The front ball bearing of a servo motor must be held in its bracket against 147 N of rearward thrust. Measured from the bearing's rear face, its outer ring is 47 mm across and its seals reach out to 41.4 mm, 0.3 mm below that face. The bracket's boss ends 0.25 mm in front of it. Three M3 screws come from the front on a 58 mm circle at 90°, 210° and 330°, are tightened to 0.45 N m and end 3 mm behind the face. Pegs on the stator's end begin 3.3 mm behind it, 33 mm from the axis and in line with the screws, and the bracket's inner wall is 69 mm across. The part must pass over a finished rotor of 39.1 mm. A year's need is 50,000.

A flat ring that bears on the outer race and carries its own threads does the job without nuts, which nobody could reach behind the bearing. I stamp it from 3 mm S355, then drill, tap and zinc-plate it.

The thickness gives six turns of M3 thread and ends flush with the screw tips, 0.3 mm short of the stator's pegs. The 41 mm bore passes the rotor with about 0.95 mm all round and still bears on at least 2.5 mm of the race's face.

The body is only 53 mm across. Three lobes of 4.5 mm radius carry the screws and reach 33.5 mm from the axis, 1 mm inside the bracket's wall.

The plate touches the race and not the boss, so the screws bend it. At 0.45 N m each pulls about 750 N, far above the thrust. That dishes the 6 mm wide ring: 3 x 750 x 5.8 / 2π / (6 x 3² / 6) = 230 MPa on average, below S355's 355 MPa.

The part in build123d (millimetres):

```python
"""Bearing retainer."""

from build123d import *

FACE_SCREW_R, FACE_SCREW_ANGLE = 29, 90
RETAINER_T, RETAINER_D, RETAINER_BORE, RETAINER_LOBE = 3, 53, 41, 4.5


def retainer_outline():
    with BuildSketch() as outline:
        Circle(RETAINER_D / 2)
        with PolarLocations(FACE_SCREW_R, 3, FACE_SCREW_ANGLE):
            Circle(RETAINER_LOBE)
        fillet(outline.vertices().filter_by(lambda v: abs(v.Y) > 1), RETAINER_LOBE)
    return outline.sketch


with BuildPart() as retainer:
    extrude(retainer_outline(), amount=RETAINER_T)
    Hole(RETAINER_BORE / 2)
    with PolarLocations(FACE_SCREW_R, 3, FACE_SCREW_ANGLE):
        Hole(1.5)

result = retainer.part
```
